In a motor's holding brake, a turning friction disc is squeezed between a moving armature and a fixed plate. Please design the fixed plate.

Datum: its friction face and the shaft axis; 0° is the direction of the motor's lead plug.

- Friction disc: 37 mm across, pressed on with 133 N, passing half of 1.75 N m into the plate.
- Three spacer sleeves, 4 mm outside and 2.2 mm inside, stand on the friction side at 21 mm radius, at 60°, 180° and 300°. M2 threads lie beyond them.
- A square hub, 25.8 mm over its corners, turns through the middle.
- The lead plug, 12.8 × 4.4 mm with fully rounded ends, passes at 21.6 mm radius with its long side tangential.
- On the other side, a resin face lies 2.9 mm from the datum; nothing may touch it.
- The brake sits in a chamber about 50 mm wide.

The friction face must be flat. We build 20,000 brakes a year.

A flat ring with a notch and three holes is a stamping: DC01 strip, pierced, notched and blanked. The screw holes are then drilled and countersunk in a jig, and the friction face is ground.

Only 2.9 mm is free in front, so the plate is 1.9 mm thick and the screws are countersunk. That leaves 1 mm to the resin. The sinks are 4.5 mm wide and about 1.15 mm deep, so 0.75 mm of steel stays under each head. Each screw carries about 133 / 3 = 44 N from the springs.

The outside is 48 mm. The 29 mm bore clears the hub's corners by 1.6 mm and keeps the rubbing at a large radius, from 14.5 to 18.5 mm.

A notch 14 mm wide lets the lead plug through with 0.6 mm on each side. Its floor lies 18.8 mm from the axis, just outside the friction disc, so the rubbing ring stays whole.

The model, in FreeCAD:

```python
"""Counter plate. z = 0 is the countersunk face; the friction face, the brief's datum, lies at z = 1.9. The lead plug is on +x."""

import FreeCAD as App
import Part
from FreeCAD import Vector
from math import cos, radians, sin

CLEAR = {2: 2.2, 2.5: 2.7, 3: 3.4}
BRAKE_D = 48
BRAKE_PCD = 42
LEAD_NOTCH_W = 14
LEAD_NOTCH_R = 2
PLATE_NOTCH = 18.8
PLATE_T, PLATE_BORE, PLATE_SINK_D = 1.9, 29, 4.5
GUIDE_ANGLES = (60, 180, 300)


def polar(radius, angle):
    return radius * cos(radians(angle)), radius * sin(radians(angle))


GUIDES = [polar(BRAKE_PCD / 2, a) for a in GUIDE_ANGLES]


def brake_ring(outside, bore, floor, thickness):
    """A ring of the brake, with the notch for the leads."""
    ring = Part.makeCylinder(outside / 2, thickness)
    ring = ring.cut(Part.makeCylinder(bore / 2, thickness))
    notch = Part.makeBox(BRAKE_D / 2, LEAD_NOTCH_W, thickness, Vector(floor, -LEAD_NOTCH_W / 2, 0))
    upright = [e for e in notch.Edges if e.BoundBox.ZLength > thickness / 2]
    return ring.cut(notch.makeFillet(LEAD_NOTCH_R, upright))


plate = brake_ring(BRAKE_D, PLATE_BORE, PLATE_NOTCH, PLATE_T)
sink_depth = (PLATE_SINK_D - CLEAR[2]) / 2  # 90 degree countersink
for x, y in GUIDES:
    plate = plate.cut(Part.makeCylinder(CLEAR[2] / 2, PLATE_T, Vector(x, y, 0)))
    plate = plate.cut(Part.makeCone(PLATE_SINK_D / 2, CLEAR[2] / 2, sink_depth, Vector(x, y, 0)))

result = plate.removeSplitter()
Part.show(result)
```
